Needed: the floor of a transport robot's chassis, 100 a year. It carries a 37 kg battery and three trays of electrics, and ties the upright walls together. Datum: the chassis middle; x across, y rearward, mm.

- Tunnel walls, 8 thick, have 40 mm tabs at x ±110, y −380, 0 and 450. A battery stop, 8 thick, has one at (0, −168).
- Side bays lie between cross walls at y 122 and 393, out to x ±366. The end walls' outer faces are at y ±575.
- Battery rails: M5 at x ±70, y −100, 100, 300 and 530.
- Trays fit from below, their electrics standing up between two screw rows. Side trays, centred (±236, 257): M5 at ±111 across; −95, 0, 95 along. Front tray, centred (0, −372): M5 at ±98 across; −160, 0, 160 along.
- Gearboxes move up and down outside x ±136, and suspension arms end at y 108.
- The battery needs cooling air. A driver must reach two screws at (±8, 535) from below.

The moving gearboxes decide the outline. A central strip 248 mm wide runs the full 1,150 mm and stays 12 mm clear of them on each side. Only behind the suspension arms does the plate widen to 732 mm, from y 115 to 393, to floor the two side bays. That leaves 7 mm to the ends of the arms.

It is laser-cut from 8 mm S355, which welds to the walls and takes M5 threads for the rails and trays. Slots with 0.5 mm of play locate the wall tabs.

Each tray gets a window just inside its screw rows, 204 x 222 mm at the sides and 178 x 348 mm in front. A prewired tray can then be raised with its electrics already on it. Three 90 x 190 mm openings between the battery rails let air reach the pack. A notch 36 mm wide carries the rearmost one on by 20 mm, to y 545, and lets the driver through.

CAD program (FreeCAD, mm):

```python
"""Bottom plate."""

import FreeCAD as App
import Part
from FreeCAD import Vector

WALL = 8
CORE_X, CORE_Y, TUNNEL = 366, 575, 106  # outer faces of the frame, and half the battery tunnel
LEDGE = 124
BAY_FRONT, BAY_REAR, TUNNEL_END = 122, 385, -164
JOINT_TAB = 40
JOINT_PLAY = 0.5
TUNNEL_FEET = (-380, 0, 450)
DUCT_Z = 202
BATTERY_DUCT = (535, DUCT_Z)
RAIL_X = 70
RAIL_SCREW_YS = (-100, 100, 300, 530)
PARK_Y = BATTERY_DUCT[0]
CLIP_W = 30
BAY_WINDOW = (204, 222)
BAY_MID = (236, 257)
BAY_TRAY_SCREWS = [(x, y) for x in (-111, 111) for y in (-95, 0, 95)]
FRONT_WINDOW = (178, 348)
FRONT_MID = (0, -372)
FRONT_TRAY_SCREWS = [(x, y) for x in (-98, 98) for y in (-160, 0, 160)]


def window(width, length, at, radius=0):
    """A cutter for a rectangular opening centred at (x, y)."""
    box = Part.makeBox(width, length, WALL + 2, Vector(at[0] - width / 2, at[1] - length / 2, -1))
    if radius:
        box = box.makeFillet(radius, [e for e in box.Edges if e.BoundBox.ZLength > WALL])
    return box


def holes(*sets):
    """Cutters for round holes; each set is (diameter, centres)."""
    return [Part.makeCylinder(d / 2, WALL + 2, Vector(x, y, -1)) for d, centres in sets for x, y in centres]


RAIL_SCREWS = [(s * RAIL_X, y) for s in (1, -1) for y in RAIL_SCREW_YS]
TRAYS = [((s * BAY_MID[0], BAY_MID[1]), BAY_WINDOW, BAY_TRAY_SCREWS) for s in (1, -1)] + [(FRONT_MID, FRONT_WINDOW, FRONT_TRAY_SCREWS)]
TAPS = [(5, RAIL_SCREWS + [(at[0] + x, at[1] + y) for at, _, screws in TRAYS for x, y in screws])]


def make_bottom_plate():
    rear = BAY_REAR + WALL
    front = BAY_FRONT - 7
    spine = Part.makeBox(2 * LEDGE, 2 * CORE_Y, WALL, Vector(-LEDGE, -CORE_Y, 0))
    bays = Part.makeBox(2 * CORE_X, rear - front, WALL, Vector(-CORE_X, front, 0))
    bottom = spine.fuse(bays).removeSplitter()
    # inner corners between the spine and the bays
    inner = [
        e for e in bottom.Edges
        if e.BoundBox.ZLength > WALL / 2
        and abs(abs(e.CenterOfMass.x) - LEDGE) < 0.01
        and abs(e.CenterOfMass.y) < CORE_Y - 1
    ]
    bottom = bottom.makeFillet(8, inner)

    cutters = [window(*size, at, 6) for at, size, _ in TRAYS]
    cutters += [window(90, 190, (0, 200 + y), 20) for y in (-230, 0, 230)]  # cooling air for the battery
    cutters.append(window(CLIP_W + 6, 40, (0, PARK_Y - 10), 8))  # a driver's way to the plug's clip
    for s in (1, -1):
        for y in TUNNEL_FEET:
            cutters.append(window(WALL + JOINT_PLAY, JOINT_TAB + JOINT_PLAY, (s * (TUNNEL + WALL / 2), y)))
    cutters.append(window(JOINT_TAB + JOINT_PLAY, WALL + JOINT_PLAY, (0, TUNNEL_END - WALL / 2)))
    cutters += holes(*TAPS)
    return bottom.cut(cutters)


result = make_bottom_plate()
Part.show(result)
```
